Please design the plate that closes the front of a bench instrument round its motor-driven drawer. Users look straight at it, so no screw heads on the face. Datum: centre line of the unit, at the underside of its shell; z up.

- Chassis: two upright flanges, y ±101.5 to ±118.5, with 3.4 mm holes at y ±108, z 28 and 78. The panel lies on their front.
- Shells: they surround the panel and leave room from z 3 to 98 and y ±119, with R9 corners.
- Drawer: its front is 143 mm wide with square corners, from z 16.5 to 84.5. When shut, its face stands 3 mm ahead of the flanges. It may dip by 0.3 mm. Capped vessels on it reach z 82.5.

A finger caught by the closing drawer may press on the panel's edge with 94 N, about the most that the drawer's drive can push: its motor gives 120 N mm, and its screw has 4 mm lead and an efficiency of about 0.5. The panel is wiped with 70% ethanol. Yearly number: 1,000.

A flat plate with one opening is a laser job: no tooling. Aluminium 5052-H32 with powder coat stands in the open front.

The plate is 237 x 94 mm with R9 corners, which leaves about 0.5 mm to the shells. At 3 mm thick it ends flush with the shut drawer. The thickness also counts for stiffness, because the opening leaves only 12 mm of plate above and below. The drive can push with 2π x 120 x 0.5 / 4 = 94 N. With 94 N in the middle of such a strip, taken as supported at the opening's ends, it bows 94 x 145³ / (48 x 70,000 x 27) = 3.2 mm. In 2 mm sheet it would be 10.7 mm. So supported, the 3 mm strip would see 94 x 145 / 4 / 18 = 189 MPa, and 5052-H32 may yield from 160 MPa. The plate beside the opening holds the strip's ends, which can halve this at the most; push the first panel there with 94 N and see that it springs back.

The opening is 145 x 70 mm. It clears the drawer by 1 mm above, below and at the sides, well over the 0.3 mm dip, and the vessels' caps by 3 mm.

Four 3 mm holes take clinched M3 studs, which go through the flanges and get their nuts from inside.

The model, in CadQuery:

```python
"""Front panel. Lies on its rear face: x is across the unit, y up from the underside of the shell, z forward."""

import cadquery as cq

HEIGHT = 101
WALL = 3
EDGE_R = 12
FRONT_T = 3
FLANGE_Y = 108
PANEL_SCREWS = [(y, z) for y in (-FLANGE_Y, FLANGE_Y) for z in (28, 78)]
PANEL_W, PANEL_H = 237, 94
OPENING = (145, 70)


def rounded_plate(width, height, thick, r):
    return (
        cq.Workplane("XY", origin=(0, HEIGHT / 2, 0))
        .box(width, height, thick, centered=(True, True, False))
        .edges("|Z")
        .fillet(r)
    )


def panel(thick, d):
    """A plate that closes the end of a unit."""
    return (
        rounded_plate(PANEL_W, PANEL_H, thick, EDGE_R - WALL)
        .faces(">Z")
        .workplane(origin=(0, 0, 0))
        .pushPoints(PANEL_SCREWS)
        .hole(d)
    )


result = panel(FRONT_T, 3).cut(rounded_plate(*OPENING, FRONT_T, 2))
```
